A short push rod sets the pitch of each lower rotor blade on a coaxial helicopter. It needs a designer.

It joins two bought ball-joint eyes whose ball centres are 69.6 mm apart at the nominal setting. Each eye's shank ends 16 mm from its ball centre and has an M3 thread 8.5 mm deep. The eyes are locked with threadlocker once the blade tracks correctly, so there must be some adjustment both ways.

The load alternates once a turn at 1,200 rpm. Its peak is 350 N, push or pull, with the servos at their limit. The rod turns with the rotor in open air, near the mast. Each aircraft has three, so we need 60 a year.

Between the shank ends there are 69.6 - 32 = 37.6 mm. A rod 52 mm long therefore enters each eye by 7.2 mm. That leaves 1.3 mm of hole at each end for shortening, and the engagement can give up about 2 mm at each end for lengthening.

The M3 core is the weakest section. At 350 N it carries about 78 MPa, which calls for a good steel under alternating load, so I take 42CrMo4.

The middle is 4 mm thick. A plain 4 mm rod over the full 69.6 mm buckles at about 5.4 kN, and the thinner ends lower that only in part. Plain M3 studding would buckle near 0.7 kN, only twice the load, and would have thread roots along its whole length.

The rods are cut from bright bar, turned down at the ends and threaded, then blackened against rust. Chamfered tips start the threads.

The part in FreeCAD (millimetres):

```python
"""Pitch rod."""

import FreeCAD as App
import Part
from FreeCAD import Vector

LINK_D = 4
LINK_THREAD = 9
ROD_LENGTHS = {"Short rod": 25, "Pitch rod": 52, "Riser rod": 138, "Upper rod": 145, "Drop rod": 30, "Link stud": 17}


def lathe(profile):
    """Revolves (radius, height) points about the Z axis."""
    points = [Vector(r, 0, z) for r, z in profile]
    face = Part.Face(Part.makePolygon(points + points[:1]))
    return face.revolve(Vector(0, 0, 0), Vector(0, 0, 1), 360)


def rod_profile(length):
    """A link rod with M3 at both ends."""
    end = [(0, 0), (1.1, 0), (1.5, 0.4), (1.5, LINK_THREAD), (LINK_D / 2, LINK_THREAD + 0.5)]
    return end + [(r, length - z) for r, z in end[::-1]]


profile = rod_profile(ROD_LENGTHS["Pitch rod"])

result = lathe(profile)
Part.show(result)
```
